A cross boom ahead of an aircraft's nose carries a motor at each end. On the right, a slanting brace steadies it, and this part joins the two. Datum: the spine's axis at the nose; x right, y forward, z up, in mm.

- Boom: 8 square tube along x, axis at y 65, z −10.
- Brace: 3 mm round tube at z −3.5. It runs outward and forward at 45° through x 56, y 63, and ends at x 59.3, y 66.3. It is pushed in along its own axis.
- A speed controller, 27 × 13 × 5, lies on top with its underside at z −0.5, centred at x 57, y 65.
- At full thrust the brace pulls with up to 55 N.
- Dry air, some vibration.
- Four a year.

The two tubes cross at 45° at different heights, which a print can hold in one small block without any tooling. I use powder-printed PA12 and glue both tubes in.

The block is 12 mm along the boom, 15 mm fore and aft, and 16.5 mm high. An 8.3 mm square hole takes the boom, with a lead-in at both ends so that the block slides on either way.

The brace's 3.3 mm hole passes right through, just above the boom. It grips about 12 mm of tube, so 55 N over π × 3 × 12 mm² is 0.5 MPa in the glue. The wall between the two holes is only 0.7 mm, and 0.4 mm at the outer lead-in. That is the thinnest place, but the boom's tube backs it.

The top is flat at z −0.5 and forms the controller's seat. The four edges along the boom are rounded to 2 mm.

The part in build123d (millimetres):

```python
"""Right boom collar.

Here x runs left and y aft from the same datum, so both have the opposite sign to the brief's.
"""

import functools
from build123d import *

BOOM = 8
STUB = 3
SOCKET = 0.3
LEAD_IN = 0.3
BOOM_Y = -65
BOOM_Z = -10
COLLAR_X, COLLAR_W, COLLAR_DEPTH, COLLAR_TOP, COLLAR_BOTTOM = 56, 12, 15, -0.5, -17
BRACE_Z = -3.5
BRACE_FOOT = (7, -14)
BRACE_WAY = Vector(COLLAR_X - BRACE_FOOT[0], BOOM_Y + 2 - BRACE_FOOT[1], 0).normalized()
BRACE_L = 74
CUT = Mode.SUBTRACT


def box_sketch(x0, x1, y0, y1, radius=0):
    with BuildSketch() as s:
        with Locations(((x0 + x1) / 2, (y0 + y1) / 2)):
            Rectangle(abs(x1 - x0), abs(y1 - y0))
        if radius:
            fillet(s.vertices(), radius)
    return s.sketch


def socket(mouth, length, width, sides=4, lead=LEAD_IN, through=False):
    """A square, hexagonal or round (no sides) socket with its lead-in, to cut; it runs along the mouth's +Z."""
    with BuildSketch() as bore:
        if sides:
            RegularPolygon(width / 2, sides, major_radius=False, rotation=45 * (sides == 4))
        else:
            Circle(width / 2)
    with BuildPart() as p:
        extrude(bore.sketch, length)
        extrude(Pos(0, 0, lead) * bore.sketch, -lead, taper=-45)
        if through:
            extrude(Pos(0, 0, length - lead) * bore.sketch, lead, taper=-45)
    return mouth * p.part


def facing(origin, z_dir, x_dir=(0, 0, 1)):
    return Plane(origin, x_dir=x_dir, z_dir=z_dir)


def brace_plane(s):
    """At a brace's foot beside the spine, looking along it."""
    return Plane((s * BRACE_FOOT[0], BRACE_FOOT[1], BRACE_Z), x_dir=(0, 0, 1), z_dir=(s * BRACE_WAY.X, BRACE_WAY.Y, 0))


@functools.cache
def make_left_boom_collar():
    """Takes a brace; the speed controller lies on its top."""
    with BuildPart() as p:
        with BuildSketch(Plane.YZ.offset(COLLAR_X)):
            add(box_sketch(BOOM_Y - COLLAR_DEPTH / 2, BOOM_Y + COLLAR_DEPTH / 2, COLLAR_BOTTOM, COLLAR_TOP, 2))
        extrude(amount=COLLAR_W / 2, both=True)
        add(socket(facing((COLLAR_X - COLLAR_W / 2, BOOM_Y, BOOM_Z), (1, 0, 0)), COLLAR_W, BOOM + SOCKET, through=True), mode=CUT)
        with BuildSketch(brace_plane(1)):
            Circle((STUB + SOCKET) / 2)
        extrude(amount=2 * BRACE_L, mode=CUT)
    return p.part


with BuildPart() as p:
    add(mirror(make_left_boom_collar(), Plane.YZ, mode=Mode.PRIVATE))

result = p.part
```
